The roof of a small quadcopter's body carries a 0.25 kg battery, which presses down with 20 N at full throttle and is held by two 20 mm wide straps, at y 0 and y 52.5 (mm from the frame's centre, y to the tail). It rests on metal supports with M3 threads at (±14.5, -78.5), (±14.5, -63.5), (±14.5, ±28) and (±12.5, 77), and holds an XT60 plug at (0, 84.3), whose body is 15.6 × 8.2 with one short side's corners bevelled and whose M2.5 screws are 20.5 apart. A camera below the front edge, pivoting at y -70.5, looks up at as much as 45°, propeller discs keep everything within 21 of the centre line, and 1,500 plates are needed a year.

Weight this high on the aircraft should be small, so the plate is 2 mm phenolic laminate, routed. Its worst place is under the front strap, midway along the 56 mm between supports: 20 × 56 / 4 = 280 N mm on a section 25 mm wide, or 17 MPa. For that reason the three lightening windows lie at y -44, -20 and 20, and the plate is whole under both straps.

At each strap the edge steps in to 25 mm wide over a little more than the strap's width, so the strap cannot creep along. Elsewhere the plate is up to about 36 mm wide, enough for material outside the screw holes and still clear of the propellers.

The front edge is notched about 6 mm in the middle for the tilted camera's view. The plug's opening follows its bevelled body with 0.15 mm of play all round, so the plug fits only one way. Both faces are chamfered 0.4 mm, which spares the straps.

The model, in build123d:

```python
"""Top plate."""

import math
from build123d import *

TOP_T = 2
EDGE = 0.4  # chamfer on the laminate's outlines
M3_CLEAR = 3.2
M25_CLEAR = 2.7
CAGE_X = 14.5  # line of the front and middle supports
INNER_SCREW = (CAGE_X, 28)
REAR_SCREW = (12.5, 77)
ACTION_SCREWS = [(CAGE_X, -78.5), (CAGE_X, -63.5)]
POCKET_DEPTH = 1
STRAP_WAIST = 12.5
TOP_HALF = [
    (0, -74, 8), (10.5, -81.5, 2), (17.6, -81.5, 2.5), (17.6, -61, 2), (15.5, -58, 2), (15.5, -33, 2), (17.8, -30.5, 2), (17.8, -25.5, 2),
    (15.5, -23, 2), (15.5, -13.4, 1.5), (STRAP_WAIST, -11, 1.5), (STRAP_WAIST, 11, 1.5), (15.5, 13.4, 1.5), (15.5, 23, 2), (17.8, 25.5, 2),
    (17.8, 30.5, 2), (14.6, 34, 2), (14.6, 40.2, 1.5), (STRAP_WAIST, 41.8, 1.5), (STRAP_WAIST, 63.2, 1.5), (14.1, 64.6, 1.5), (14.1, 71.5, 2),
    (16, 74.5, 2), (16, 79.5, 2), (13.6, 89, 2), (10, 91, 2),
]
TOP_WINDOW_YS = (-44, -20, 20)  # the plate is whole under both straps
TOP_WINDOW_HALF = [(0, -8.5, 2), (6.5, -4, 2), (6.5, 4, 2), (0, 8.5, 2)]
PAD_WINDOW_YS = (-20, 0, 20, 40, 60)
PLUG_Y = 84.3
PLUG_W = 15.6
PLUG_D = 8.2
PLUG_CORNER = 2.6
PLUG_SCREWS = 20.5
PLUG_PLAY = 0.15


def strokes(corners):
    """Each corner as the points of its rounding (start, middle, end), or as one point if it is sharp."""
    points = [Vector(x, y) for x, y, _ in corners]
    rounded = []
    for before, at, after, (_, _, radius) in zip(points[-1:] + points, points, points[1:] + points[:1], corners):
        back, on = (before - at).normalized(), (after - at).normalized()
        half = math.radians(back.get_angle(on)) / 2
        run, rise = radius / math.tan(half), radius / math.sin(half) - radius
        rounded.append((at + back * run, at + (back + on).normalized() * rise, at + on * run) if radius else (at,))
    return rounded


def outline(corners):
    """A face from corners (x, y, radius): straight sides, and tangent arcs between them."""
    bends = strokes(corners)
    with BuildSketch() as sketch:
        with BuildLine():
            add([Edge.make_three_point_arc(*bend) for bend in bends if len(bend) == 3])
            add([Edge.make_line(bend[-1], following[0]) for bend, following in zip(bends, bends[1:] + bends[:1])])
        make_face()
    return sketch.sketch


def across_x(corners):
    return [(-x, y, r) for x, y, r in reversed(corners)]


def whole(half):
    """A half outline with its mirror image across x."""
    return half + across_x([c for c in half if c[0]])


def moved(corners, dx=0, dy=0):
    return [(x + dx, y + dy, r) for x, y, r in corners]


def pair(x, y):
    return [(x, y), (-x, y)]


def four(x, y):
    return pair(x, -y) + pair(x, y)


ACTION_PLACES = [p for screw in ACTION_SCREWS for p in pair(*screw)]
ROOF_PLACES = four(*INNER_SCREW) + pair(*REAR_SCREW)


def plug_section(play=0):
    """The XT60 body: square at its positive pole, toward -x, and bevelled at its negative pole, toward +x."""
    w, d, c = PLUG_W / 2 + play, PLUG_D / 2 + play, PLUG_CORNER
    return [(-w, -d, 1.5), (w - c, -d, 1.5), (w, c - d, 1.5), (w, d - c, 1.5), (w - c, d, 1.5), (-w, d, 1.5)]


TOP_WINDOWS, PAD_WINDOWS = ([moved(whole(TOP_WINDOW_HALF), 0, y) for y in ys] for ys in (TOP_WINDOW_YS, PAD_WINDOW_YS))
TOP_PLATE = dict(
    chamfered=[-1, 0],
    thickness=TOP_T,
    corners=whole(TOP_HALF),
    holes={M3_CLEAR: ACTION_PLACES + ROOF_PLACES, M25_CLEAR: pair(PLUG_SCREWS / 2, PLUG_Y)},
    windows=TOP_WINDOWS + [moved(plug_section(PLUG_PLAY), 0, PLUG_Y)],
)


def laminate(chamfered, thickness, corners, holes, windows=(), lead_ways=(), pockets=()):
    """A routed plate on z = 0. chamfered: the faces on which the outline and the ways for leads are broken, 0 the lower and -1 the upper; pockets open downward."""
    with BuildPart() as plate:
        extrude(outline(corners), thickness, dir=(0, 0, 1))
        for way in lead_ways:
            extrude(outline(way), thickness, dir=(0, 0, 1), mode=Mode.SUBTRACT)
        for face in chamfered:
            chamfer(plate.faces().sort_by(Axis.Z)[face].edges(), EDGE)
        for d, places in holes.items():
            with Locations(*places):
                Hole(d / 2)
        for window in windows:
            extrude(outline(window), thickness, dir=(0, 0, 1), mode=Mode.SUBTRACT)
        for pocket in pockets:
            extrude(outline(pocket), POCKET_DEPTH, dir=(0, 0, 1), mode=Mode.SUBTRACT)
            chamfer(plate.edges(Select.LAST).group_by(Axis.Z)[0], EDGE)
    return plate.part


result = laminate(**TOP_PLATE)
```
